Two axles, 120.65 mm apart, turn together by a closed 04C chain of 50 links: 6.35 mm pitch, 3.3 mm rollers, 3.1 mm between the inner plates. Both take the same wheel, at 1:1.

Measure outward from the outer bearing's face. Its inner ring is 10 × 12.9 mm, and your part must bear on that ring alone. A felt ring of 12.2 mm bore lies at 0 to 1 and must be kept closed on a smooth surface. A fixed lip of 13.4 mm bore follows, to 2. The chain's middle is at 6.5. At 7.9 a wheel hub presses on your part, and a nut clamps the row.

The axle is 10 mm, with a flat, 9 mm over it. At its current limit the motor gives 1.3 N m, all of which may pass through here. Dusty, sometimes damp. 400 a year.

The two straight runs use 2 × 19 pitches, which leaves 12 links for a 1:1 pair: 12 teeth, on a 24.53 mm pitch circle. At the motor's limit the chain pulls with 1300 / 12.27 = 106 N.

I turn the blank from 303 stainless, then mill teeth and D bore in one set-up so that they agree. The bore has 0.04 mm of play, and 1.6 mm corner reliefs where the cutter runs out at the flat.

The teeth are 2.8 mm wide for the 3.1 mm chain, thinned toward the tips so that they enter the links. The roller seats have 0.08 mm of extra radius.

A hub 12.8 mm across and 5.1 mm long reaches back to the bearing. It stays within the inner ring, clears the lip by 0.3 mm all round, and is 0.6 mm larger than the felt's bore, so the felt grips it.

The part in FreeCAD (millimetres):

```python
"""Sprocket. For 04C chain. Teeth centred on z = 0; the hub at -z runs in the felt and bears on the inner ring."""

import math
import FreeCAD as App
import Part
from FreeCAD import Vector

CHAIN_PITCH = 6.35
TEETH = 12
ROLLER_D = 3.3
PITCH_R = CHAIN_PITCH / 2 / math.sin(math.pi / TEETH)
CHAIN_X = 56
TOOTH_W, SPROCKET_D = 2.8, 28
TOOTH_TAPER, GAP_W, ROLLER_PLAY = 0.7, 6.2, 0.06
HULL_W = 96
SIDE_X = HULL_W / 2
SMALL_LEAD_IN = 0.3
BEARING_BORE = 10
BOSS_H = 3.5
LIP_T = 1
FELT_T = 1
SPACER_D = 12.8
BEARING_OUT = SIDE_X + BOSS_H - LIP_T - FELT_T
SPROCKET_HUB_L = CHAIN_X - TOOTH_W / 2 - BEARING_OUT
AXLE_FLAT = 9
SPROCKET_PLAY = 0.04
AXLE_CORNER_R = 1.6


def turned(*points):
    """Half section of a turned piece from (diameter, z) corners."""
    section = [Vector(d / 2, 0, z) for d, z in points]
    return Part.Face(Part.makePolygon(section + section[:1]))


def d_bore(d, over_flat, play):
    """For a D shaft with its flat toward +y; the cutter runs out sideways at both ends of the flat."""
    r, flat = (d + play) / 2, over_flat - (d - play) / 2
    flat_end = Vector(math.sqrt(r ** 2 - flat ** 2), flat, 0)
    centre = flat_end - Vector(0, AXLE_CORNER_R, 0)
    # the runout meets the bore again at the mirror image of the flat's end
    runout_end = centre * (2 * flat_end.dot(centre) / centre.dot(centre)) - flat_end
    runout_mid = centre * (1 + AXLE_CORNER_R / centre.Length)

    def other_side(p):
        return Vector(-p.x, p.y, p.z)

    return Part.Face(Part.Wire([
        Part.LineSegment(other_side(flat_end), flat_end).toShape(),
        Part.Arc(flat_end, runout_mid, runout_end).toShape(),
        Part.Arc(runout_end, Vector(0, -r, 0), other_side(runout_end)).toShape(),
        Part.Arc(other_side(runout_end), other_side(runout_mid), other_side(flat_end)).toShape(),
    ]))


def tooth_gap():
    """From one tooth's tip round the roller's seat to the next, about +x."""
    seat = ROLLER_D / 2 + ROLLER_PLAY
    x, y = PITCH_R - 0.45 * seat, 0.9 * seat
    return [Vector(SPROCKET_D / 2, GAP_W / 2, 0), Vector(x, y, 0), Vector(PITCH_R - seat, 0, 0),
            Vector(x, -y, 0), Vector(SPROCKET_D / 2, -GAP_W / 2, 0)]


half, corners = TOOTH_W / 2, tooth_gap()
end = -half - SPROCKET_HUB_L
sprocket = turned((0, end), (SPACER_D - 2 * SMALL_LEAD_IN, end), (SPACER_D, end + SMALL_LEAD_IN),
                  (SPACER_D, -half), (2 * PITCH_R, -half), (SPROCKET_D, TOOTH_TAPER - half),
                  (SPROCKET_D, half - TOOTH_TAPER), (2 * PITCH_R, half), (0, half))
sprocket = sprocket.revolve(Vector(0, 0, 0), Vector(0, 0, 1), 360)

bore = d_bore(BEARING_BORE, AXLE_FLAT, SPROCKET_PLAY)
bore.translate(Vector(0, 0, end))
sprocket = sprocket.cut(bore.extrude(Vector(0, 0, -2 * end)))

seat_arc = Part.Arc(*corners[1:4]).toShape()
flanks = Part.makePolygon([*corners[3:], Vector(SPROCKET_D / 2 + 1, 0, 0), *corners[:2]])
gap = Part.Face(Part.Wire([seat_arc, *flanks.Edges]))
gap.translate(Vector(0, 0, -half))
gap = gap.extrude(Vector(0, 0, TOOTH_W))
for i in range(TEETH):
    sprocket = sprocket.cut(gap.rotated(Vector(0, 0, 0), Vector(0, 0, 1), i * 360 / TEETH))

result = sprocket
Part.show(result)
```
